Beside a robot's forearm a ribbed nylon hose, 35 mm outside, slides back and forth by 160 mm as the wrist turns. Design the rear guide that it runs through; one a robot, 300 a year.

It stands on a slotted rail 30 mm wide. The hose's axis runs 35 mm above the rail's face and parallel to it. On one side a steel plate stands square to that face, 39 mm from the hose's axis. Two M6 screws, 24 mm apart along the rail, come up through it and project 10 mm from its face. Their ends must never touch the hose. Behind the guide the hose bends away into a loop, so it enters at a slight angle and its ribs must not catch. Side loads are those of the hose, some tens of newtons. Coolant mist and fine chips are about.

The hose wants a smooth, round hole with generous mouths, so I turn a ring from 6061 bar. The bore is 37 mm, 2 mm over the hose, which lets it run at a slight angle and pass some dirt. Both mouths have a 3 mm chamfer, so that the ribs ride in.

The outside is 76 mm, which clears the plate beside it by 1 mm, and the length is 44, which puts each screw's axis 10 mm from an end. One flat is milled 35 mm from the axis to stand on the rail. On this diameter it comes out 29.6 mm wide, practically the rail's own width.

Between flat and bore there are 16.5 mm of metal, tapped right through for the two M6. The screws go in 10 mm, so their ends stop 6.5 mm short of the bore. The ring is tumbled to take off the burrs and powder-coated, with both threads plugged.

The model, in CadQuery:

```python
"""Hose guide. The hose's axis is z, from one end of the ring, and the rail's face lies at x = 35, with the rail beyond it."""

import cadquery as cq

LEAD = 3  # lead-in chamfer
GUIDE_D, GUIDE_FOOT, HOSE_D = 76, 35, 35
LENGTH = 44
HOLE_D = 6

outside, inside = GUIDE_D / 2, (HOSE_D + 2) / 2

# The turned ring, with a lead-in on every edge
guide = (
    cq.Workplane("XZ")
    .polyline([
        (outside - LEAD, 0),
        (outside, LEAD),
        (outside, LENGTH - LEAD),
        (outside - LEAD, LENGTH),
        (inside + LEAD, LENGTH),
        (inside, LENGTH - LEAD),
        (inside, LEAD),
        (inside + LEAD, 0),
    ])
    .close()
    .revolve(360, (0, 0), (0, 1))
)

# The flat that sits on the rail
flat = cq.Workplane("YZ", origin=(GUIDE_FOOT, 0, LENGTH / 2)).rect(60, LENGTH + 20).extrude(5)

# Tapped holes from the flat into the bore
holes = (
    cq.Workplane("YZ", origin=(GUIDE_FOOT, 0, 0))
    .pushPoints([(0, z) for z in (10, 34)])
    .circle(HOLE_D / 2)
    .extrude(-(GUIDE_FOOT - HOSE_D / 2))
)

result = guide.cut(flat).cut(holes)
```
